This plate closes the tail stub of a drone's body and carries the pusher motor. Positions are y left and z up from the centreline and the chord plane, in mm.
- The stub's opening is a rounded shape, about 74 wide, from z = -31 to 42. A bonded ring inside it gives the plate a seat.
- The motor's mount has four M3 clearance holes on a 44 circle, at 45°, centred at z = 5. Nobody can reach a nut behind the plate.
- The motor pushes forward with 31 N and twists with up to 0.75 N m.
- Two frame members, 3 thick, end in tabs 10 high at y = ±23.5, z = 4.
- The motor's leads pass at z = -20 through a grommet made for an 11 hole in a 3 wall.
- Warm air must escape from the body.
- 150 a year, for outdoor use.

With no access behind, the plate itself must hold the threads. That rules out plywood and points to aluminium. At 3 mm, 6061-T6 gives an M3 thread six pitches and fits the grommet's groove.

The loads are mild. Thrust presses the mount against the plate, and 0.75 N m at a radius of 22 mm is 34 N, shared by four screws.

Everything is a flat outline or a hole, so the plate is laser-cut, then drilled and tapped, and anodised with the threads masked. At the rear face its edge follows the inside of the stub with a fine bond gap, except at the two sides: there it runs straight for about 20 mm of height and leaves up to 1 mm. The edge is square but the stub widens forward, so at the front face the gap grows to nearly 2 mm at the top and about 3.5 mm at the sides. Thickened adhesive fills it against the ring. Two slots of 3.2 x 10.2 mm take the frame's tabs, which keep the plate from shifting sideways or turning. They don't stop it from sliding off backward, so it is pressed against the ring while the adhesive cures. A 14 x 7 mm slot at z = 28, above the motor mount's centre, lets air out. A 10 mm hole lies on the motor's axis.

The model, in FreeCAD:

```python
"""Firewall."""

import math

import FreeCAD as App
import Part
from FreeCAD import Vector

UP, DOWN = 1, -1
GLUE = 0.1  # bond line
PLY = 3  # plywood of frames and ribs
SLOT = PLY + 0.2
SEAM_Y, TIP_Y = 195, 1004
BODY_LINES = [
    (0, 558, -278, 373, 111, -0.14, 44, 1.2, 338, 77, 0.2, 30, 1.2),
    (30, 547, -262, 373, 104.5, -0.14, 30, 1.2, 338, 72.5, 0.2, 21, 1.2),
    (55, 517, -231, 363, 87, -0.13, 9, 1.1, 331, 60.5, 0.19, 7, 1.25),
    (75, 468, -206, 334, 62, -0.1, 2.8, 0.9, 309, 42, 0.14, 2.5, 1.35),
    (95, 403, -187, 283, 43.5, -0.05, 1.2, 0.6, 271, 25, 0.07, 1.1, 1.5),
    (120, 362, -172, 234, 35, -0.01, 0.7, 0.3, 231, 18.5, 0.01, 0.7, 1.6),
    (155, 337, -160, 208, 33, 0, 0.5, 0.2, 208, 17.5, 0, 0.5, 1.6),
]
ROOT_LINE = (SEAM_Y, 315, -105, 190, 32, 0, 0.5, 0.2, 190, 17, 0, 0.5, 1.6)
TIP_LINE = (TIP_Y, -110, -312, -164, 13.5, 0, 0.5, 0.05, -164, 7.5, 0, 0.5, 1.6)
ROOT_FILLET = 48  # the trailing edge curves back by this much from the elevon to the seam
TAIL_X = -254  # face of the tail stub
ELEVON_Y = 498
PUSHER_Z = 5
MOUNT_PCD = 44
PLATE_T = 3
PUSHER_LEAD_Z, GROMMET = -20, (8, 11, 14)  # the grommet's bore, groove and flanges
STRINGER_Y, STRINGER_Z, STRINGER_TAB = 22, (-5, 13), 10
STRINGER_TABS = [(side * (STRINGER_Y + PLY / 2), sum(STRINGER_Z) / 2) for side in (1, -1)]


def wing_line(y):
    """The wing's section: straight from root to tip, but for the fillet of the trailing edge."""
    line = [a + (b - a) * (y - SEAM_Y) / (TIP_Y - SEAM_Y) for a, b in zip(ROOT_LINE, TIP_LINE)]
    line[2] -= ROOT_FILLET * (max(ELEVON_Y - y, 0) / (ELEVON_Y - SEAM_Y)) ** 2
    return line


def body_batten():
    """The body's rows and their slopes on a batten that is level at the centreline and runs into the wing."""
    rows = [*BODY_LINES, wing_line(SEAM_Y)]
    slopes = [[1] + [0] * 12 for _ in BODY_LINES] + [[b - a for a, b in zip(wing_line(SEAM_Y - 0.5), wing_line(SEAM_Y + 0.5))]]
    for _ in range(30):
        for i in range(1, len(rows) - 1):
            p, q = rows[i][0] - rows[i - 1][0], rows[i + 1][0] - rows[i][0]
            slopes[i] = [(3 * (q * (b - a) / p + p * (c - b) / q) - q * m - p * n) / (2 * (p + q)) for a, b, c, m, n in zip(*rows[i - 1 : i + 2], slopes[i - 1], slopes[i + 1])]
    return rows, slopes


BODY_BATTEN = body_batten()


def line_at(y):
    y = abs(y)
    if y >= SEAM_Y:
        return wing_line(y)
    rows, slopes = BODY_BATTEN
    i = sum(row[0] <= y for row in rows) - 1
    step = rows[i + 1][0] - rows[i][0]
    t = (y - rows[i][0]) / step
    return [(1 + 2 * t) * (1 - t) ** 2 * a + t * t * (3 - 2 * t) * b + step * t * (1 - t) * ((1 - t) * m - t * n) for a, b, m, n in zip(rows[i], rows[i + 1], slopes[i], slopes[i + 1])]


def half_line(line, side):
    """Nose, tail, crest, height, fullness, tail height and tail slope of the back or the belly."""
    return (*line[1:3], *(line[3:8] if side == UP else line[8:13]))


def rise(x, nose, tail, crest, height, full, end, slope):
    """Height of a half section: an elliptic nose, a reflexed run aft, and a rounded trailing edge."""
    if x > crest:
        s = min((x - crest) / (nose - crest), 1)
        return height * math.sqrt(1 - s * s) * (1 + full * s * s)
    run, edge = (crest - x) / (crest - tail), min(max((x - tail) / (end + 1), 0), 1)
    return (end + (height - end) * (1 - (3 - slope) * run**2 + (2 - slope) * run**3)) * math.sqrt(edge * (2 - edge))


def skin_z(x, y, side, out=0.0):
    """z of the skin's inner face over (x, y), or of a face that lies further out by `out`."""
    at = lambda x, y: rise(x, *half_line(line_at(y), side))
    lean = math.hypot(1, at(x + 0.5, y) - at(x - 0.5, y), at(x, y + 0.5) - at(x, y - 0.5)) if out else 1
    return side * (GLUE + at(x, y) + out * lean)


def steps(first, last, count):
    return [first + (last - first) * k / count for k in range(count + 1)]


def room(points, side, fit):
    """How far up or down a piece may reach over all these (x, y)."""
    return min((skin_z(x, y, side, -fit) for x, y in points), key=lambda z: z * side)


def circle_of(diameter, count, start=45):
    return [(diameter / 2 * math.cos(a), diameter / 2 * math.sin(a)) for a in (math.radians(start + 360 * k / count) for k in range(count))]


FIREWALL_TAPS = [(y, PUSHER_Z + z) for y, z in circle_of(MOUNT_PCD, 4)]


def spline(points):
    curve = Part.BSplineCurve()
    curve.interpolate(points)
    return curve.toShape()


def line(start, end):
    return Part.LineSegment(start, end).toShape()


def frame_outline(x, thickness, fit):
    """The body's section at x, all round."""
    at = lambda y: [(x, y), (x + thickness, y)]
    half = next(y / 10 for y in range(2000) if min(abs(room(at(y / 10 + 0.8), side, 0)) for side in (UP, DOWN)) < 2)
    ys = [half * math.sin(math.radians(a)) for a in steps(-75, 75, 24)]
    back, belly = ([Vector(0, y, room(at(y), side, fit)) for y in ys] for side in (UP, DOWN))
    left, right = Vector(0, -half, 0), Vector(0, half, 0)
    return Part.Face(Part.Wire([
        spline(back),
        line(back[-1], right),
        line(right, belly[-1]),
        spline(belly),
        line(belly[0], left),
        line(left, back[0]),
    ]))


def hole(radius, y, z):
    return Part.makeCylinder(radius, PLATE_T, Vector(0, y, z), Vector(1, 0, 0))


def slot(length, width, z):
    """A level slot with round ends, centred on y = 0."""
    r = width / 2
    c = length / 2 - r
    a, b = Vector(0, -c, z + r), Vector(0, c, z + r)
    d, e = Vector(0, c, z - r), Vector(0, -c, z - r)
    wire = Part.Wire([
        line(a, b),
        Part.Arc(b, Vector(0, c + r, z), d).toShape(),
        line(d, e),
        Part.Arc(e, Vector(0, -c - r, z), a).toShape(),
    ])
    return Part.Face(wire).extrude(Vector(PLATE_T, 0, 0))


plate = frame_outline(TAIL_X, PLATE_T, fit=GLUE / 2).extrude(Vector(PLATE_T, 0, 0))

cuts = [
    hole(5, 0, PUSHER_Z),
    hole(GROMMET[1] / 2, 0, PUSHER_LEAD_Z),
    slot(14, 7, PUSHER_Z + 23),  # air out
]
tab_height = STRINGER_TAB + 2 * GLUE
for y, z in STRINGER_TABS:
    cuts.append(Part.makeBox(PLATE_T, SLOT, tab_height, Vector(0, y - SLOT / 2, z - tab_height / 2)))
for y, z in FIREWALL_TAPS:
    cuts.append(hole(1.5, y, z))  # M3

result = plate.cut(cuts)
Part.show(result)
```
